Two small servo motors in a welding robot's wrist drive toothed belts, and each needs a mount that can be shifted to fit and tension its endless belt. The mount lies in a milled pocket 54 mm long in the belt's direction, 74 mm across and 12 deep. In the pocket's floor are four M4 threads, at ±13 mm along and ±30 mm across from its centre. The motor reaches back through a window in the floor. Its flange is 40 mm square, with a 30 mm pilot 2.5 mm high and two M4 clearance holes, diagonal on a 46 mm circle. The belt pulls with up to 115 N when driving. That makes 3,000 mounts a year.

A flat plate is enough: the motor hangs on its back, and four M4 screws clamp it to the pocket's floor. It measures 44 × 72 mm. The pocket clears it by 1 mm at each side, and lengthwise there are 5 mm at each end. The screws guide it: they have 0.25 mm at each side in their slots, so it never touches the pocket's walls.

Four slots, 4.5 mm wide, let it move 2.5 mm each way to slip the belt on and tighten it. Friction of four M4 screws holds far more than the belt's 115 N.

The plate is 4 mm thick, so the motor's 2.5 mm pilot sits fully in its bore and the two M4 threads are one diameter deep. Outline and slots are laser-cut from S235. The 30 mm seat is bored, since it centres the motor, and the plate is zinc-plated.

The model, in build123d:

```python
"""Motor slide."""

import math
from typing import NamedTuple
from build123d import *

PITCH = {3: 0.5, 4: 0.7, 5: 0.8, 6: 1, 8: 1.25, 10: 1.5, 12: 1.75}
CLEAR = {3: 3.4, 4: 4.5, 5: 5.5, 6: 6.6, 8: 9, 10: 11, 12: 13.5}


def point(axis, at, u=0, v=0):
    """The point that lies at a station of an axis, with the other two coordinates in the order x, y, z."""
    return Vector({"X": (at, u, v), "Y": (u, at, v), "Z": (u, v, at)}[axis])


def polar(r, angle, centre=(0, 0)):
    return centre[0] + r * math.cos(math.radians(angle)), centre[1] + r * math.sin(math.radians(angle))


def ring(d, count, start=0, centre=(0, 0)):
    return tuple(polar(d / 2, start + 360 * k / count, centre) for k in range(count))


def grid(us, vs):
    return tuple((u, v) for u in us for v in vs)


class Round(NamedTuple):
    """An arc of an outline by its centre; a negative radius is hollow."""
    u: float
    v: float
    r: float


def normals(rounds):
    """The outward normal of the tangent from each arc to the next."""
    turns = [math.atan2(b.v - a.v, b.u - a.u) - math.acos((a.r - b.r) / math.dist(a[:2], b[:2])) for a, b in zip(rounds, rounds[1:] + rounds[:1])]
    return [(math.cos(t), math.sin(t)) for t in turns]


def outline(*items):
    """Arcs joined by tangents, anticlockwise. An item is a Round, or a corner (u, v, fillet radius)."""
    ways, rounds = normals([i if isinstance(i, Round) else Round(i[0], i[1], 0) for i in items]), []
    for k, item in enumerate(items):
        (a, b), (c, d) = ways[k - 1], ways[k]
        r = math.copysign(item[2], a * d - b * c)
        back = 0 if isinstance(item, Round) else r / (1 + a * c + b * d)
        rounds.append(item if isinstance(item, Round) else Round(item[0] - back * (a + c), item[1] - back * (b + d), r))
    return tuple(rounds)


def oblong(u0, u1, v0, v1, r):
    return outline((u0, v0, r), (u1, v0, r), (u1, v1, r), (u0, v1, r))


def arcs(rounds):
    """Start, middle, end and radius of each arc of an outline."""
    ways, found = normals(rounds), []
    for k, (u, v, r) in enumerate(rounds):
        t0, t1 = (math.degrees(math.atan2(n[1], n[0])) for n in (ways[k - 1], ways[k]))
        turn = (t1 - t0) % 360 if r > 0 else -((t0 - t1) % 360)
        found.append((*(polar(r, t0 + turn * f, (u, v)) for f in (0, 0.5, 1)), r))
    return found


class Holes(NamedTuple):
    """Holes in the face at a station of an axis; out is the side on which that face is open."""
    axis: str
    at: float
    out: int
    spots: tuple
    d: float
    depth: float
    pitch: float = 0  # tapped
    through: bool = False
    sink: tuple = ()  # counterbore: diameter, depth
    reamed: bool = False

    @property
    def drill(self):
        return round(self.d - self.pitch, 2)

    @property
    def drilled(self):
        return self.depth + (0 if self.through else 2 * self.pitch)

    def from_behind(self):
        """The same through holes, from their other end."""
        return self._replace(at=self.at - self.out * self.depth, out=-self.out)


class Seat(NamedTuple):
    """A machined bore from its mouth to its floor."""
    axis: str
    centre: tuple
    d: float
    mouth: float
    floor: float


def facing(axis, at, out=1, spot=(0, 0), turn=0):
    """The place of a piece whose z points along an axis."""
    across = {"X": (0, 1, 0), "Y": (1, 0, 0), "Z": (1, 0, 0)}[axis]
    return Plane(point(axis, at, *spot), across, point(axis, out)).location * Rot(0, 0, turn)


class Motor(NamedTuple):
    """An AC servo motor with brake and absolute encoder; the flange face is z = 0 and the shaft points to +z."""
    square: float
    pilot: float
    pilot_h: float
    circle: float
    screw: int
    flange: float
    shaft: float
    shaft_l: float
    frame: float  # the frame, the brake housing and the encoder cap end so far behind the flange face
    brake: float
    length: float
    bearing: tuple
    core: tuple  # diameters of the stator and the rotor, height of the end turns
    rear_sockets: bool = False


LEAD_IN = 0.6
R_MOTOR = Motor(40, 30, 2.5, 46, 4, 5, 8, 25, 74, 98, 116, (8, 19, 6), (32, 18, 3))  # 150 W with brake
WRIST_MOTOR = R_MOTOR._replace(rear_sockets=True)
SLIDE_T = 4
SLIDE, SLIDE_SPOTS = oblong(-22, 22, -36, 36, 5), grid((-13, 13), (-30, 30))


def profile(axis, at, rounds):
    """The sketch of an outline at a station."""
    if len(rounds) == 1:
        return Face(Wire.make_circle(rounds[0].r, Plane(facing(axis, at, 1, rounds[0][:2], 37))))
    spots = [[point(axis, at, *p) for p in arc[:3]] for arc in arcs(rounds)]
    return Face(Wire([e for a, b in zip(spots, spots[1:] + spots[:1]) for e in (Edge.make_three_point_arc(*a), Edge.make_line(a[2], b[0]))]))


def spun(axis, corners, centre=(0, 0)):
    """A body of revolution through corners (radius, station), with a fillet radius where a third number stands."""
    spots = [point(axis, c[1], *polar(c[0], 53, centre)) for c in corners]
    half = Face(Wire.make_polygon(spots))
    for spot, corner in zip(spots, corners):
        if len(corner) > 2:
            half = half.fillet_2d(corner[2], [half.vertices().sort_by_distance(spot)[0]])
    return Solid.revolve(half, 360, Axis(point(axis, 0, *centre), point(axis, 1)))


def drill(*patterns):
    """Cuts hole patterns in the part being built; threads are plain, blind holes end in the drill's point."""
    tools = []
    for h in patterns:
        top = [(h.sink[0] / 2, -0.5), (h.sink[0] / 2, h.sink[1]), (h.d / 2, h.sink[1])] if h.sink else [(h.d / 2, -0.01)]
        tip = [(h.drill / 2, h.depth), (h.drill / 2, h.drilled)] * bool(h.pitch) + [(0, h.drilled + 0.3 * h.drill)]
        corners = [(0, top[0][1]), *top, (h.d / 2, h.depth), *([(0, h.depth)] if h.through else tip)]
        tools += [spun(h.axis, [(r, h.at - h.out * deep) for r, deep in corners], spot) for spot in h.spots]
    add(tools, mode=Mode.SUBTRACT)


def seat(*seats):
    """Cuts H7 seats, each with its lead-in chamfer."""
    for s in seats:
        r, lead = s.d / 2, math.copysign(LEAD_IN, s.floor - s.mouth)
        add(spun(s.axis, ((0, s.mouth), (r + LEAD_IN, s.mouth), (r, s.mouth + lead), (r, s.floor), (0, s.floor)), s.centre), mode=Mode.SUBTRACT)


SLIDE_SLOTS = [(Round(u - 2.5, v, CLEAR[4] / 2), Round(u + 2.5, v, CLEAR[4] / 2)) for u, v in SLIDE_SPOTS]  # the motor slides to tension its belt
SLIDE_SEAT = Seat("Z", (0, 0), WRIST_MOTOR.pilot, 0, SLIDE_T)
SLIDE_TAPS = Holes("Z", 0, -1, ring(WRIST_MOTOR.circle, 2, -45), 4, SLIDE_T, PITCH[4], True)

with BuildPart() as slide:
    extrude(profile("Z", 0, SLIDE), SLIDE_T, (0, 0, 1))
    extrude([profile("Z", 0, slot) for slot in SLIDE_SLOTS], SLIDE_T, (0, 0, 1), mode=Mode.SUBTRACT)
    seat(SLIDE_SEAT)
    drill(SLIDE_TAPS)

result = slide.part
```
